Rain that gets into the charging inlet of an artificial arm must not reach the battery bay. The inlet is a plastic well whose flat foot stands 1.0 mm above a rigid circuit board; please close that gap.

The foot is 9.6 mm along the arm and 13.4 mm across, with 3.3 mm corners. The throat through its middle, 6.4 x 10 mm with 1.5 mm corners, has to stay open for the charging plug. Foot and throat share one centre, our datum. Four small screws pull the board toward the foot, so the closing force must be low, and the board comes off now and then for repair. We need 150 a year.

The seal has to fill a 1.0 mm gap under a light load, and go on filling it after the board has been off. A ring of soft closed-cell EPDM foam does this; open-cell foam would let the rain soak through. I make it 1.5 mm thick, so the board squeezes it by a third; a sheet of just 1.0 mm would touch without sealing.

Its outline follows the foot and its opening follows the throat. That leaves a band 1.6 to 1.7 mm wide all round, with nothing standing into the plug's way. Self-adhesive sheet keeps it on the foot when the board is removed. The shape is flat, so a laser cuts it straight from the sheet, and 150 a year needs no die.

CAD program (CadQuery, mm):

```python
"""Inlet gasket. x runs along the arm and y across it; the common centre of foot and throat lies at x = -106, y = 0.
The board presses on the face at z = 0, and the face at z = 1.5 sticks to the foot."""

import cadquery as cq

SEAL_T = 1.5
USB_X = -106
WELL_FOOT = (9.6, 13.4, 3.3)
WELL_THROAT = (6.4, 10, 1.5)


def round_inlet(length, width, radius):
    """A rounded rectangle about the charging inlet."""
    return cq.Sketch().rect(length, width).vertices().fillet(radius).reset()


# self-adhesive, drawn as cut: the board squeezes it by a third
gasket = cq.Workplane("XY", origin=(USB_X, 0, 0)).placeSketch(round_inlet(*WELL_FOOT)).extrude(SEAL_T)
throat = cq.Workplane("XY", origin=(USB_X, 0, 0)).placeSketch(round_inlet(*WELL_THROAT)).extrude(SEAL_T)

result = gasket.cut(throat)
```
